Design the lid of a drone's hollow arm. The ABS arm is an open trough with a rotor at its far end; five wires are laid in from above, then it is shut for good.

Datum: hinge axis, and the trough's top edge at the hinge.

- Trough: 10 mm wide and 9.2 high outside, 7.8 wide inside. Its edge is level to 8 mm out, falls 5.9 mm by 74 mm, then runs level.
- Round the hinge the trough widens to a drum of 6.8 mm radius. A sleeve of 8.4 mm diameter stands 2.5 mm above the edge.
- Behind the hinge axis the drum's wall has a gap, mirrored between left and right arms. The wires leave there, their tops 0.1 mm below the edge's level, and sweep along the gap as the arm folds.
- The motor pod is a cylinder of 10.5 mm radius, centred 86 mm out.
- The arm folds under a roof 2.4 mm above the datum, or 2.6 mm over the sleeve.
- From 24 to 74 mm out, the tops of the wires come to within 1.1 mm of the edge's level.
- Full thrust is 0.93 N, upward at the pod's centre.
- 120,000 a year, the same piece for left and right.

Shutting the trough turns it into a tube, with this lid as its top wall. Full thrust bends the root with 0.93 x 86 = 80 N mm. Shared between top and bottom walls 10.2 mm apart, that is about 8 N along the lid, under 2 MPa even beside the sleeve's hole, where about 4 by 1.1 mm remain. Strength therefore doesn't set the wall; 1.1 mm matches what moulds easily.

It is injection moulded in ABS, like the arm, so the two can be welded by ultrasound. That needs no screws in a 10 mm arm. A flat edge would touch over its whole 1.1 mm width and melt late and unevenly, so a pointed ridge, 0.3 mm high and 0.6 mm wide, runs along its middle on both sides from the hinge axis out to the pod. Its section of 0.09 mm² melts into a film of 0.08 mm at most. Behind the axis the edge stays flat: the same lid serves both arms, and a ridge there would rub on the wires in the drum's gap.

The lid rises 2.1 mm, or 2.2 mm with the film, and passes under the 2.4 mm roof. An 8.5 mm hole goes over the sleeve, and the far end is cut round to fit the pod. Two cross ribs, 28 and 68 mm out, reach 1 mm into the trough, just clear of the wires. Before welding the lid stands 0.3 mm higher on its ridges, and the 0.7 mm that the ribs then reach in centre it. The shape is symmetrical, so one mould serves both sides.

CAD program (CadQuery, mm):

```python
"""Front arm cap. x runs out along the arm from the hinge axis; the trough's top edge at the hinge lies at z = 45.5."""

import math
import cadquery as cq

EYE_TOP = 58  # top of the blade eyes
ARM_LENGTH = 86
THIN = 1.1
DRAFT = 0.7
PLAY = 0.2
ARM_WIDTH = 10
DRUM_R = 6.8
CAP_RISE = 2.1
JOURNAL_D = 6.6
JOURNAL_DRAFT = 0.55
SLEEVE_WALL, SLEEVE_DROP = 0.9, 1
ARM_BOTTOM = 36.3
ARM_SEAM = [(0, 45.5), (8, 45.5), (74, 39.6), (80, 39.6)]
POD_R = 10.5
POD_TOP = EYE_TOP - 16
BULKHEADS = (28, 68)
WELD_RIDGE = 0.3  # height of the ridge that melts into the trough's edge; its point has 90 degrees

seam = ARM_SEAM[0][1]
seam_end = ARM_SEAM[-1][1]
top = seam + CAP_RISE
half = ARM_WIDTH / 2 - THIN


def tan(degrees):
    return math.tan(math.radians(degrees))


def along(at):
    """The height of the seam on the sloping part of the arm."""
    a, b = ARM_SEAM[1:3]
    return a[1] + (b[1] - a[1]) * (at - a[0]) / (b[0] - a[0])


def rib(x, width, length, root, tip):
    """A drafted rib along z: the outline holds at its tip and grows toward its root."""
    grow = 2 * abs(tip - root) * tan(DRAFT)
    return (
        cq.Workplane("XY", origin=(x, 0, root))
        .rect(width + grow, length + grow)
        .workplane(offset=tip - root)
        .rect(width, length)
        .loft(ruled=True)
    )


def sleeve_r(z):
    journal_r = JOURNAL_D / 2 - (z - (ARM_BOTTOM - SLEEVE_DROP)) * tan(JOURNAL_DRAFT)
    return journal_r + PLAY / 2 + SLEEVE_WALL


def cap_skin(wall=0.0):
    """Drum lid and beam above the seam."""
    half, r = ARM_WIDTH / 2 - wall, DRUM_R - wall
    low, high = (half + 0.06, seam - 2.5), (half - 0.1, top - wall)
    section = (
        cq.Sketch()
        .polygon([low, high, (-high[0], high[1]), (-low[0], low[1]), low])
        .vertices(">Y")
        .fillet(1.7 - wall)
    )
    path = cq.Workplane("XZ").polyline([(1.5, seam), *ARM_SEAM[1:]])
    beam = cq.Workplane("YZ", origin=(1.5, 0, 0)).placeSketch(section).sweep(path, transition="right")
    drum = (
        cq.Workplane("XZ")
        .polyline([
            (0, top - wall),
            (r - 0.6, top - wall),
            (r - 0.02, top - wall - 0.5),
            (r + 0.02, seam - 2),
            (0, seam - 2),
        ])
        .close()
        .revolve(360, (0, 0, 0), (0, 1, 0))
    )
    return beam.union(drum)


def weld_ridge():
    """Along the middle of the edge at +y: round the drum from the hinge axis, then out along the beam. Its root lies 0.1 inside the lid."""
    y, r, h = (ARM_WIDTH - THIN) / 2, DRUM_R - THIN / 2, WELD_RIDGE
    section = [(-h - 0.1, 0.1), (h + 0.1, 0.1), (0, -h)]
    corner = math.asin(y / r)
    first = math.degrees(corner + 0.03)  # the drum's part ends in the flank of the beam's
    round_drum = (
        cq.Workplane("XZ")
        .polyline([(r + v, seam + z) for v, z in section])
        .close()
        .revolve(90 - first, (0, 0, 0), (0, 1, 0))
        .rotate((0, 0, 0), (0, 0, 1), first)
    )
    rings = [
        cq.Wire.makePolygon([(s, y + v, level + z) for v, z in section], close=True)
        for s, level in [(r * math.cos(corner) - h, seam), *ARM_SEAM[1:]]
    ]
    return [round_drum, cq.Workplane(obj=cq.Solid.makeLoft(rings, True))]


below_seam = (
    cq.Workplane("XZ")
    .polyline([(-50, seam), *ARM_SEAM[1:3], (150, seam_end), (150, 0), (-50, 0)])
    .close()
    .extrude(50, both=True)
)
cap = cap_skin().cut(cap_skin(THIN)).cut(below_seam)

# Two bulkheads reach into the arm and line the cap up
for s in BULKHEADS:
    for y, tip in ((half + 0.3, 0.1), (half - 0.2, -1)):
        cap = cap.union(rib(s, 1, 2 * y, along(s) + 1.4, along(s) + tip))

# Ridges for the weld; behind the hinge axis the edge stays flat, clear of the wires
for ridge in weld_ridge():
    cap = cap.union(ridge).union(ridge.mirror("XZ"))

sleeve_hole = cq.Workplane("XY", origin=(0, 0, top - 2)).circle(sleeve_r(top - THIN) + 0.05).extrude(3)
pod_root = seam_end - 1
pod_height = POD_TOP + 1 - pod_root
pod_r = POD_R + PLAY / 2
pod = cq.Workplane(
    obj=cq.Solid.makeCone(pod_r + pod_height * tan(1), pod_r, pod_height, cq.Vector(ARM_LENGTH, 0, pod_root))
)

result = cap.cut(sleeve_hole).cut(pod)
```
